If somebody forgets to tighten a counterweight, it must not slide off the end of its bar onto their feet. That is this part's whole job.

The bar is 50 mm in diameter and ends in a square face with an M12 thread, 26 mm deep, on its axis. The five weights on it have 50.4 mm bores with 1 mm chamfers and total 76 kg, so the worst steady load is 745 N if all of them rest on the stop with the bar upright. The lowest normally sits 13 mm short of the bar's end. The stop has to come off with a common key when weights are changed. It's in a dome that opens to damp night air, at about hip height, and people will brush past it. Yearly number: 30.

A plain disc on the bar's end does this, held by one M12 screw through a 13.5 mm hole. It is turned from stainless bar, which needs no coating where weights knock against it.

At 79 mm across it overlaps the end face of a weight by 12 mm all round, so a loose weight can't tip past it. It is 12 mm thick. With all five weights resting on it, the shear round the 18 mm screw head is 745 / (π × 18 × 12) = 1.1 MPa, which leaves plenty for a weight that drops the last 13 mm.

The outer edge has a 2 mm chamfer on the side that people meet, and 1 mm on the other.

CAD program (build123d, mm):

```python
"""Weight stop."""

from build123d import *

CLEAR = {3: 3.4, 4: 4.5, 5: 5.5, 6: 6.6, 8: 9, 10: 11, 12: 13.5, 16: 17.5}


def sketch(points, plane=Plane.XY):
    """A closed outline of lines and arcs."""
    runs = zip(points, points[1:] + points[:1], points[2:] + points[:2])
    edges = [Edge.make_three_point_arc(a, b[:2], c) if len(b) == 3 else Edge.make_line(a, b) for a, b, c in runs if len(a) == 2]
    with BuildSketch(plane) as outline:
        add(Face(Wire(edges)), clean=False)
    return outline.sketch


def turned(profile):
    """Revolves a profile of (radius, z) about z."""
    revolve(sketch(profile, Plane.XZ), Axis.Z)


WEIGHT_STOP_PROFILE = [(CLEAR[12] / 2, 0), (37.5, 0), (39.5, 2), (39.5, 11), (38.5, 12), (CLEAR[12] / 2, 12)]

with BuildPart() as part:
    turned(WEIGHT_STOP_PROFILE)

result = part.part
```
